- This lever turns one steered wheel's kingpin when a tie rod pushes or pulls it.
- Datum: kingpin axis and its flat top, seen from above, with 0° toward the tie rod's pin.
- The kingpin's top has three M8 threads on a 32 mm circle, the first at 52°, and three 10 mm dowel holes midway between them, one at -8°.
- The tie rod's 16 mm pin stands 70 mm from the axis and is fixed in the lever.
- The tie rod passes over the kingpin's edge at full lock, with its underside 12.3 mm above the kingpin's top.
- A fixed stop meets the lever's edge at 58 mm along and 19.6 mm to the left of its centreline. The edge there closes toward the tip at 9.7°.
- Worst load: 11.3 kN at the pin, square to the lever.
- Road dirt and water. 12 needed yearly.

The torque is 11.3 kN × 70 mm = 791 N m. Three dowels carry it at a radius of 16 mm, 16.5 kN each, and the direct push brings the worst one to about 20 kN. In 12 mm plate that presses 20,000 / (10 × 12) = 167 MPa on the hole, which S355 bears. It also shears the dowel at 20,000 / 78.5 = 255 MPa. The soft dowels now chosen, ISO 2338, would yield at that, so hardened ones to ISO 8734 must take their place before the arm is fitted. The dowel holes are reamed through arm and kingpin together, so that all three dowels bear, and the screws only hold the arm down.

The plate fills the height under the tie rod to within 0.3 mm. Screw heads can't stand proud there, so their holes are countersunk to 18 mm.

The outline tapers from 61 mm wide at the heel to 34 mm where the tip's rounding begins, following the falling moment and giving the stop its sloping edge. Bending through the screw holes stays under 160 MPa. The profile is laser cut, and the 16 mm pin hole is reamed. Zinc keeps rust off.

CAD program (FreeCAD, mm):

```python
"""Near steering arm."""

import math
import FreeCAD as App
import Part
from FreeCAD import Vector

HEAVY = 12
KING_PCD = 32
KING_DOWEL = 10
STEER_ARM = 70
STEER_SPLAY = 8
ARM_HEEL = (-32, -35)
ARM_TIP = (STEER_ARM + 15, -15)
LINK_PIN_D = 16
CLEAR = {3: 3.4, 4: 4.5, 5: 5.5, 6: 6.6, 8: 9, 10: 11, 12: 13.5, 16: 17.5, 20: 22}


def polar(r, angle, z=0):
    return Vector(r * math.cos(math.radians(angle)), r * math.sin(math.radians(angle)), z)


def circle_of(d, count, z=0, start=0):
    return [polar(d / 2, start + 360 * k / count, z) for k in range(count)]


def both_sides(half, axis=1):
    """An outline and its mirror image about one sketch axis."""
    return half + [tuple(-c if k == axis else c for k, c in enumerate(p)) for p in half[::-1]]


def rods(points, d, length):
    return [Part.makeCylinder(d / 2, length, p) for p in points]


splay = -STEER_SPLAY

corners = [Vector(x, y, 0) for x, y in both_sides([ARM_HEEL, ARM_TIP])]
arm = Part.Face(Part.makePolygon(corners + corners[:1])).extrude(Vector(0, 0, HEAVY))

# Round the upright edges at the heel, then at the tip
upright = [e for e in arm.Edges if abs(e.CenterOfMass.z - HEAVY / 2) < 0.01]
arm = arm.makeFillet(24, [e for e in upright if e.CenterOfMass.x < 0])
upright = [e for e in arm.Edges if abs(e.CenterOfMass.z - HEAVY / 2) < 0.01]
arm = arm.makeFillet(13, [e for e in upright if e.CenterOfMass.x > STEER_ARM])

cutters = rods(circle_of(KING_PCD, 3, 0, 60 + splay), CLEAR[8], HEAVY)
cutters += [Part.makeCone(4, 9, 5, p) for p in circle_of(KING_PCD, 3, HEAVY - 5, 60 + splay)]
cutters += rods(circle_of(KING_PCD, 3, 0, splay), KING_DOWEL + 0.03, HEAVY)
cutters += rods([Vector(STEER_ARM, 0, 0)], LINK_PIN_D, HEAVY)
for cutter in cutters:
    arm = arm.cut(cutter)

result = arm.removeSplitter()
Part.show(result)
```
